Four of these posts keep the halves of a stamping tool in line, at 300 tools a year, so 1,200 are needed. All lengths run from the face of the plate that holds the post. Behind the face is a hardened seat, 33 mm deep, with a 1:10 taper on the diameter that measures 31.82 mm at the face; an M10 screw from behind reaches 23 mm into the post and pulls with 17.5 kN. In front, caged 4 mm balls roll between the post and a 40.01 mm bore with 0.01 mm of preload, as far out as 155 mm, and a disc held by an M8 screw, 14 mm deep in the post, seats at 161 mm. The side load is 560 N at up to 132 mm, and the post is removed and refitted at each regrind.

Bore, balls and preload fix the running diameter: 40.01 - 8 + 0.01 = 32.02 mm. The post is 195 mm long, 161 mm in front of the face and 34 mm behind it. The taper starts 2 mm in front of the face and ends 1 mm past the seat, so the seat is fully used.

Bending at the face is 560 N x 132 mm / 3,163 mm³ = 23 MPa, so ball contact decides the material. I use 100Cr6, turned, induction hardened and ground. Hardening only the skin leaves a soft core for the threads, M10 27 mm deep and M8 18 mm deep.

Both thread mouths are 60 degree centres. The post turns on them while taper and running face are ground in one holding, which keeps the two in line. A 3 mm radius at the tip leads it into the cage and ends at 158 mm, beyond the last balls.

CAD program (FreeCAD, mm):

```python
"""Guide post, with its tip at z = 0; the face of the plate is at z = 161, and the seat above it."""

import FreeCAD as App
import Part
from FreeCAD import Vector
from math import radians, tan

MOUTH = 1  # chamfer at a hole's mouth unless another is given, as for both holes of the post
THREADS = {8: (1.25, 6.8, 18, 22), 10: (1.5, 8.5, 27, 32), 12: (1.75, 10.2, 24, 30)}
DRILL_POINT = 140
POST_D = 32.02
POST_L, POST_NOSE = 195, 3
CENTRE = (2, 60)  # width and angle of the centres at both threads, for turning and grinding
TAPER, TAPER_L, TAPER_SEAT = 1 / 10, 36, 34
POST_M, STOPPER_M = 10, 8
BREAK = 0.5  # small chamfer of the turned pieces


def taper_r(depth):
    """Radius of the post's taper, so deep behind the face of the plate."""
    return (POST_D - TAPER * (depth + TAPER_L - TAPER_SEAT)) / 2


def cone_l(r, angle):
    """Length over which a cone of this included angle widens by r a side."""
    return r / tan(radians(angle / 2))


def turned(*profile):
    """Solid of revolution about Z from the (radius, z) corners of its half section."""
    points = [Vector(x, 0, z) for x, z in profile]
    face = Part.Face(Part.makePolygon(points + points[:1]))
    return face.revolve(Vector(0, 0, 0), Vector(0, 0, 1), 360)


def blind_hole(d, core, depth, drilled, mouth=MOUTH, angle=90):
    """The room of a countersunk blind hole that is tapped or reamed to d, down from z = 0."""
    return turned((0, 0), (0, -drilled - cone_l(core / 2, DRILL_POINT)), (core / 2, -drilled), (core / 2, -depth),
                  (d / 2, -depth), (d / 2, -cone_l(mouth, angle)), (d / 2 + mouth, 0))


def tapped_hole(size, *mouth):
    return blind_hole(size, *THREADS[size][1:], *mouth)


r = POST_D / 2
post = turned((0, 0), (r, 0), (r, POST_L - TAPER_L), (taper_r(TAPER_SEAT), POST_L), (0, POST_L))
post = post.makeFillet(POST_NOSE, [min(post.Edges, key=lambda e: e.CenterOfMass.z)])
post = post.makeChamfer(BREAK, [max(post.Edges, key=lambda e: e.CenterOfMass.z)])
post = post.cut(tapped_hole(POST_M, *CENTRE).translated(Vector(0, 0, POST_L)))
post = post.cut(tapped_hole(STOPPER_M, *CENTRE).rotated(Vector(0, 0, 0), Vector(1, 0, 0), 180))

result = post
Part.show(result)
```
